A battery of 5 kg, 130 mm wide and 195 mm long, is strapped down on a sheet-metal tray in a greenhouse robot. We want something between the two that takes up jolts and keeps the case off the metal.

With the battery's centre as origin, two screw heads stand up from the tray 47.5 mm behind it, 45 mm to either side. They are 9.5 mm across and 2.8 mm high, and the battery must not rest on them. The tray is flat for 65 mm to either side and 97 mm to the rear, where its bends begin. A plate closes the front at 99 mm. The battery is seldom taken out, and the part should stay in place when it is. 100 a year.

The screw heads set the thickness. They are 2.8 mm high, so a 5 mm pad still leaves 2 mm to give before the battery touches them. Two holes of 12 mm go round the heads with room to spare.

Foam is soft enough to take jolts and light. The battery's 49 N over some 23,000 mm² press it with only 2 kPa, so its weight hardly flattens it.

The outline is 124 × 189 mm with rounded corners. It ends 2 to 3 mm short of the bends, so no edge rides up on a curve. It is cut from sheet by laser, which needs no tool for 100 pieces, and glued to the tray so that it stays there when the battery is lifted out.

CAD program (FreeCAD, mm):

```python
"""Battery pad."""

import FreeCAD as App
import Part
from FreeCAD import Vector

SUPPORT_Y = (-110, 95)
FLOOR_SCREW_X = 45
BATTERY = (130, 195, 160)
BATTERY_Y = -62.5
PAD_T = 5
FLOOR_SCREWS = [(s * FLOOR_SCREW_X, y) for y in SUPPORT_Y for s in (1, -1)]
PAD = (BATTERY[0] - 6, BATTERY[1] - 6)
PAD_HOLE = 12

pad = Part.makeBox(PAD[0], PAD[1], PAD_T, Vector(-PAD[0] / 2, -PAD[1] / 2, 0))
corners = [e for e in pad.Edges if abs(e.CenterOfMass.z - PAD_T / 2) < 1e-6]
pad = pad.makeFillet(5, corners)
for x, y in FLOOR_SCREWS[:2]:
    pad = pad.cut(Part.makeCylinder(PAD_HOLE / 2, PAD_T + 2, Vector(x, y - BATTERY_Y, -1)))

result = pad
Part.show(result)
```
